- Left-hand support of a drone's tilting camera barrel; the motor is on the other side.
- Datum: centre of the barrel, on its tilt axis x; y toward the tail, z up.
- Barrel: radius 12.3, end face at x -12.5. It tilts 90° down and 30° up.
- Its bearing, 5 x 8 x 2, sits between x -11.5 and -9.5, behind a 7 mm hole in the end face.
- The thin wires of the camera and of the motor that rolls it inside the barrel, already connected, must leave along the tilt axis and then run toward the tail.
- Carrier: flat faces at x -12.8 with 2.5 mm spigots, 0.5 long, at (y 9.5, z 15) and (y 1.5, z 15), and pilots for 1.4 mm screws. Its top is at z 16.6, with the nose's underside at 17.3.
- Outer face flush with the body's side at x -17.
- Carries half of about 15 g, and knocks.
- 100,000 a year.

The wires settle the shape: they have to pass through the pivot itself. The cheek therefore carries a hollow trunnion, 4.9 across for the 5 mm bearing, with a 2.8 bore. The wires already have their plugs, so the trunnion is slit 1.6 wide toward the tail and they are laid in from the side. A notch in the rim lets them out at the back.

Behind the journal the trunnion thickens to 6, which passes the barrel's 7 mm hole and stops 0.3 short of the bearing. The small play in the bearing's bore is filled when it is bonded.

The rest is a shallow conical cup, 12.2 in radius at its rim, which stands 0.3 clear of the turning barrel. Its end wall is 1.2 thick, since the trunnion stands on it. An ear 1.5 thick rises to the carrier, with two seats for the spigots and clearance holes for the screws.

Cup, ear and trunnion are one PC-ABS moulding, so the pivot's place depends on a single part.

The model, in CadQuery:

```python
"""Idler cheek. Its trunnion is hollow and slit, so that the wires of the camera and of its roll motor can be laid in."""

import math
import cadquery as cq

DRAFT = 0.6  # on skins, ribs and bosses
WALL, CASE_WALL = 1.0, 1.2  # the barrel's end wall, outside the bearing; this cheek's wall
CLEAR_D = 1.6
GIMBAL_Y, GIMBAL_Z = -61.5, 15.2  # where pitch and roll cross, so high that the lens sweeps clear of the floor
SPIGOT_D = 2.5
SPIGOT_H = 0.5
HALF = 17.0
BARREL_HALF = 12.5
CHEEK_X, CHEEK_R, CHEEK_END_R, CHEEK_BAND = 12.8, 12.2, 10.4, 0.7
BRIDGE_Z, BRIDGE_BLOCK_H, EAR_T = 28.6, 3.2, 1.5
EAR_SCREW_YS = (-52.0, -60.0)
IDLER_BORE = 5.0
IDLER_W = 2.0
IDLER_X = -(BARREL_HALF - WALL)


def lean(height):
    """How far a drafted face moves over that height."""
    return abs(height) * math.tan(math.radians(DRAFT))


def turned(profile):
    """A profile of (radius, height) revolved about the x axis."""
    return cq.Workplane("XY").polyline([(x, r) for r, x in profile]).close().revolve(360, (0, 0, 0), (1, 0, 0))


def along_x(x):
    """A workplane at that x: sketch in (y, z), heights are x."""
    return cq.Workplane("YZ", origin=(x, 0, 0))


EAR_SCREWS = [(y - GIMBAL_Y, BRIDGE_Z + BRIDGE_BLOCK_H / 2 - GIMBAL_Z) for y in EAR_SCREW_YS]
EAR_HALF, EAR_TOP = 2.0, BRIDGE_Z + BRIDGE_BLOCK_H + 0.2
EAR_YS = (EAR_SCREW_YS[1] - EAR_HALF, EAR_SCREW_YS[0] + EAR_HALF)


def cheek_room(wall):
    slope = (CHEEK_R - CHEEK_END_R) / (HALF - CHEEK_X)
    return turned([
        (0, CHEEK_X - 1),
        (CHEEK_R - 1.1 * wall + slope, CHEEK_X - 1),
        (CHEEK_END_R - 1.1 * wall + slope * wall, HALF - wall),
        (0, HALF - wall),
    ])


def cheek_notch():
    y0, y1 = CHEEK_END_R - 2, CHEEK_R + 1
    return along_x(CHEEK_X - 0.5).center((y0 + y1) / 2, 0).rect(y1 - y0, 2).extrude(2.9)


def cheek(wall):
    """A conical cup with a raised rim on the right, with an ear that fits on the bridge's spigots and a notch for a cable at its back."""
    front, rear, top = EAR_YS[0] - GIMBAL_Y, EAR_YS[1] - GIMBAL_Y, EAR_TOP - GIMBAL_Z
    cup = turned([
        (0, CHEEK_X),
        (CHEEK_R, CHEEK_X),
        (CHEEK_R, CHEEK_X + CHEEK_BAND),
        (CHEEK_R - 0.3, CHEEK_X + CHEEK_BAND),
        (CHEEK_END_R + 0.15, HALF - 0.35),
        (CHEEK_END_R - 0.35, HALF),
        (0, HALF),
    ])
    ear = (
        along_x(CHEEK_X)
        .polyline([(-3, 8), (rear, 3), (rear, top), (front, top)])
        .close()
        .extrude(EAR_T)
        .edges("|X and >Z")
        .fillet(1.6)
    )
    return (
        cup.union(ear)
        .cut(cheek_room(wall))
        .cut(cheek_notch())
        .cut(along_x(CHEEK_X).pushPoints(EAR_SCREWS).circle(CLEAR_D / 2).extrude(HALF - CHEEK_X))
        .cut(along_x(CHEEK_X).pushPoints(EAR_SCREWS).circle((SPIGOT_D + 0.1) / 2).extrude(SPIGOT_H + 0.1))
    )


seat, r = -IDLER_X, (IDLER_BORE - 0.1) / 2
floor, tip = HALF - CASE_WALL, seat - IDLER_W
boss_r, bore_r = (IDLER_BORE + 1) / 2, (IDLER_BORE - 2.2) / 2

trunnion = turned([
    (0, floor),
    (boss_r + lean(floor - seat - 0.3), floor),
    (boss_r, seat + 0.3),
    (r, seat + 0.3),
    (r, tip + 0.3),
    (r - 0.3, tip),
    (0, tip),
])
bore = turned([(0, tip), (bore_r + lean(floor - tip), tip), (bore_r, floor), (0, floor)])
slit = along_x(tip).center(IDLER_BORE / 2, 0).rect(IDLER_BORE, 1.6).extrude(floor - tip, taper=DRAFT)

part = cheek(CASE_WALL).union(trunnion).cut(bore).cut(slit)

result = part.mirror("YZ")
```
